Phones 65 to 80 mm wide are gripped between this part and a jaw that slides in it; 50,000 a year. The datum is the middle of its back. Shut, the moving jaw's face is 32 mm above, and ours should lie 32 mm below; each gets a rubber pad of 24 × 12 mm. The jaw hangs on two rails, 10.6 mm wide overall, 5.4 mm apart and 6.8 mm deep, with a 24 mm wide foot 22 to 25 mm below the datum. Between the rails is a bar with its top edge 0.8 mm below the datum. The jaw must stop after 23 mm. Two 6 mm springs, 8.8 mm either side of the middle, push down on the foot; they need 52 mm when shut and give 16.5 N together when open. A flat cover closes the back, with 2.5 mm holes at 24.5 mm above and 28 mm below.

An open-backed ABS box takes jaw and springs in one straight movement, and the cover then shuts them in. The box is 28 mm wide and 9 mm deep, with 1.8 mm walls.

Its top wall has an 11 mm notch, which leaves the rails 0.2 mm a side. What remains of the wall on both sides is the springs' upper seat.

Two posts take thread-forming screws through the cover. The upper one, 4.6 mm across, stands between the rails and is also the stop: from the bar's edge to the post's lower side is 24.5 − 2.3 + 0.8 = 23 mm.

The fixed jaw is 29 mm wide and 4 mm thick, and stands 14 mm out from the box. Even with the full 16.5 N at its tip, the bending is 231 N mm on a modulus of 77 mm³, or 3 MPa. The corners of its tip are rounded to 7 mm for the hand.

The part in CadQuery (millimetres):

```python
"""Clamp body. Its origin is the middle of the open back; the jaws point to +z."""

import cadquery as cq

DRAFT = 0.6
PILOT = 1.8
POST_D = 4.6
CLAMP_W = 28
CLAMP_H = 72
JAW_W = 29
JAW_T = 4
CLAMP_T = 9
CLAMP_WALL = 1.8
JAW_REACH = 23
CLAMP_END = CLAMP_H / 2 - JAW_T
CLAMP_POSTS = ((0, 24.5), (0, -28))
TONGUE_W = 10.6
JAW_PLAY = 0.2


def rounded_rect(width, height, radius):
    return cq.Sketch().rect(width, height).vertices().fillet(radius).reset()


def jaw_outline():
    """Rounds the corners of a jaw's tip."""
    return (
        cq.Workplane("XZ")
        .placeSketch(rounded_rect(JAW_W + 1, 2 * JAW_REACH, 7))
        .extrude(CLAMP_H, both=True)
    )


jaw = (
    cq.Workplane("XY")
    .center(0, JAW_T / 2 - CLAMP_H / 2)
    .placeSketch(rounded_rect(JAW_W, JAW_T, 1.5))
    .extrude(JAW_REACH + 1, taper=DRAFT)
    .intersect(jaw_outline())
)

block = (
    cq.Workplane("XY")
    .center(0, -1)
    .placeSketch(rounded_rect(CLAMP_W, 2 * CLAMP_END + 2, 1))
    .extrude(CLAMP_T, taper=DRAFT)
)

# room for jaw and springs
room_outline = (
    rounded_rect(CLAMP_W - 2 * CLAMP_WALL, 2 * CLAMP_END - CLAMP_WALL, 0.5)
    .push([(0, CLAMP_END + CLAMP_WALL / 2)])
    .rect(TONGUE_W + 2 * JAW_PLAY, 8)
    .reset()
    .clean()
)
room = (
    cq.Workplane("XY")
    .center(0, -CLAMP_WALL / 2)
    .placeSketch(room_outline)
    .extrude(CLAMP_T - CLAMP_WALL, taper=DRAFT)
)

post = cq.Solid.makeCone(POST_D / 2, POST_D / 2 + 0.1, CLAMP_T - 1)
posts = cq.Workplane("XY").pushPoints(CLAMP_POSTS).eachpoint(lambda loc: post.moved(loc))
pilots = (
    cq.Workplane("XY")
    .pushPoints(CLAMP_POSTS)
    .circle(PILOT / 2)
    .extrude(CLAMP_T - CLAMP_WALL)
)

result = jaw.union(block).cut(room).union(posts).cut(pilots)
```
